Wanted: the upright wall behind the control front of an espresso machine. It is glossy and gets splashed; mains and steam parts lie behind it. Yearly number: 200,000.

Positions are (x, z) from the machine's middle and the table; y runs rearward, and the front face is at y −92.

- Area: x ±110 from z 218 to 310; x ±59 down to z 115; x −110 to −59 down to z 44.
- Chassis: outer faces at x ±60, with 3.5 mm screws from the sides at y −75, z 230 and 254.
- Control front: 3.5 mm screws at (±72, 232) and (±72, 298), seats at y −142.
- Spout: two 6 mm studs, 19 apart, slide at x 0; the lower one from z 226 to 280, where both must stop.
- Passing through: 6 mm coffee hose (30, 262), ribbon (−40, 266), steam pivot in a 12.4 mm sleeve (−94, 200), valve stem that sweeps a 12.4 mm circle (−91.5, 287).
- Steam bracket: 2.9 mm screws at (−91.5, 227) and (−91.5, 257).
- Steam switch: 2.2 mm screws at (−91.5 ± 4.75, 270), seat y −97.5.
- Left side panel: its front edge lies behind the wall's left edge, with its inner face at x −108; the wall backs it from z 48 to 304.
- Base: its front wall, 2.5 mm thick and flush with this one, ends at z 44.

The wall is moulded in flame-retardant ABS, 2.5 mm thick, with its polished face in the cavity and the gate on the hidden top edge.

Two blades, about 2.5 mm thick and 20 mm long, reach back along the chassis' outer faces. The screws enter them from the sides, so no head shows in front.

These screws alone leave the wall's foot free: a pull of 5 N there bends it out by about 30 mm (ABS, 2300 MPa) and lays open the mains parts. So the back of the foot has three ribs at x −100, −85 and −70, 1.5 mm thick and 6 mm deep. They reach 5 mm below the wall's edge, behind the base's front wall, with 0.2 mm of play. The wall is set in 6 mm high and lowered before it is screwed on.

The control front sits 50 mm ahead. Four 13 mm posts bridge that distance and are cored 9 mm wide from behind. This keeps their walls near 2 mm and lets a short screw sit at the far end.

One slot, 6.4 mm wide and 79 mm long, guides both spout studs. It runs from z 223 to 302, so its ends are the stops.

Hose, ribbon, pivot and stem pass through 14.6 mm holes. The pivot's 12.4 mm sleeve has 1.1 mm of air all round, so the hot parts do not touch the ABS. Two 6 mm posts on the front face carry the steam switch.

The model, in CadQuery:

```python
"""Front wall."""

from math import radians, tan
import cadquery as cq

WALL, DRAFT = 2.5, 0.55
CLEAR = 3.8
SMALL_CLEAR = 3.2
BASE_Z = 44
BAND_Z = 219
SEAM_Z = 310
FRONT = -92
BACK = FRONT + WALL  # inner face of the front wall
SEAM_X, WALL_HALF, BIN_TOP = 59, 110.3, 114.5
CHASSIS_OUT = 60
FRONT_SCREWS = (230, 254)
FRONT_SCREW_Y, BLADE_X = -75, CHASSIS_OUT + 2.4
BAND_POSTS, BAND_POST_Y = [(x, z) for x in (-72, 72) for z in (232, 298)], -142
SPOUT_DOWN = 46
SPOUT_UP = 8
SPOUT_STUDS = (272, 291)
STEAM = (-91.5, 287)
BRACKET_SCREWS = (-30, -60)
STAND_OFF = 5.5
WAND = (-94, 200)
COFFEE_HOLE, RIBBON_HOLE = (30, 262), (-40, 266)
STEAM_PRESS = 0.9
BOTH = (-1, 1)
FOOT_HOOKS = (-100, -85, -70)


def block(a, b, draft=DRAFT):
    """A box between two corners: full size at the first, drafted toward the second along y."""
    width, height, depth = abs(b[0] - a[0]), b[1] - a[1], abs(b[2] - a[2])
    middle = ((a[0] + b[0]) / 2, a[1], (a[2] + b[2]) / 2)
    return cq.Workplane("ZX", origin=middle).rect(depth, width).extrude(height, taper=draft)


def post(at, d, to):
    """A round boss of diameter d at a point, drafted toward the level to along y."""
    rise = to - at[1]
    height = abs(rise)
    tip = d / 2 - height * tan(radians(DRAFT))
    return cq.Workplane(obj=cq.Solid.makeCone(d / 2, tip, height, cq.Vector(*at), cq.Vector(0, rise, 0)))


STEAM_SWITCH_SCREWS = [(STEAM[0] + dx, FRONT - STAND_OFF, STEAM[1] - 6.05 + STEAM_PRESS - 12) for dx in (-4.75, 4.75)]

low, high = SPOUT_STUDS[0] - SPOUT_DOWN - 3, SPOUT_STUDS[1] + SPOUT_UP + 3
wall = (
    cq.Workplane("XZ", origin=(0, BACK, 0))
    .polyline([(-WALL_HALF, BASE_Z), (-SEAM_X, BASE_Z), (-SEAM_X, BIN_TOP + 0.6), (SEAM_X, BIN_TOP + 0.6), (SEAM_X, BAND_Z - 0.7),
               (WALL_HALF, BAND_Z - 0.7), (WALL_HALF, SEAM_Z - 0.5), (-WALL_HALF, SEAM_Z - 0.5)])
    .close()
    .pushPoints([COFFEE_HOLE, RIBBON_HOLE, WAND, STEAM])
    .circle(7.3)  # the hot parts pass without touching
    .pushPoints([(STEAM[0], STEAM[1] + dz) for dz in BRACKET_SCREWS])
    .circle(SMALL_CLEAR / 2)
    .pushPoints([(0, (low + high) / 2)])
    .slot2D(high - low, 6.4, 90)  # the spout's track and stops
    .extrude(WALL)
)
wall = wall.cut(block((-SEAM_X - 1, FRONT, BIN_TOP), (-SEAM_X + 0.2, FRONT + 0.6, BAND_Z), draft=20))  # seam
wall = wall.union(block((-108, BACK, 48), (-106.6, BACK + 4, 304)))  # backs the left panel

for x in FOOT_HOOKS:  # ribs that hold the foot behind the base's front wall, with 0.2 of play
    hook = block((x - 0.75, BACK, BASE_Z - 5), (x + 0.75, BACK + 6, BASE_Z + 12))
    wall = wall.union(hook.cut(block((x - 1, FRONT, BASE_Z - 6), (x + 1, BACK + 0.2, BASE_Z), draft=0)))

for s in BOTH:  # blades that are screwed to the chassis from the side
    wall = wall.union(block((s * CHASSIS_OUT, BACK, FRONT_SCREWS[0] - 8),
                            (s * (BLADE_X + 0.14), FRONT_SCREW_Y + 6, FRONT_SCREWS[1] + 8)))
wall = wall.cut(
    cq.Workplane("YZ")
    .pushPoints([(FRONT_SCREW_Y, z) for z in FRONT_SCREWS])
    .circle(CLEAR / 2)
    .extrude(BLADE_X + 1, both=True)
)

for x, z in BAND_POSTS:
    wall = wall.union(post((x, FRONT, z), 13, BAND_POST_Y))
    wall = wall.cut(post((x, BACK, z), 9, BAND_POST_Y + WALL))
wall = wall.cut(
    cq.Workplane("XZ", origin=(0, BACK, 0))
    .pushPoints(BAND_POSTS)
    .circle(CLEAR / 2)
    .extrude(BACK - BAND_POST_Y)
)

for x, y, z in STEAM_SWITCH_SCREWS:
    wall = wall.union(post((x, FRONT, z), 6, y))
    wall = wall.cut(post((x, y, z), 1.75, y + 7.2))

result = wall
```
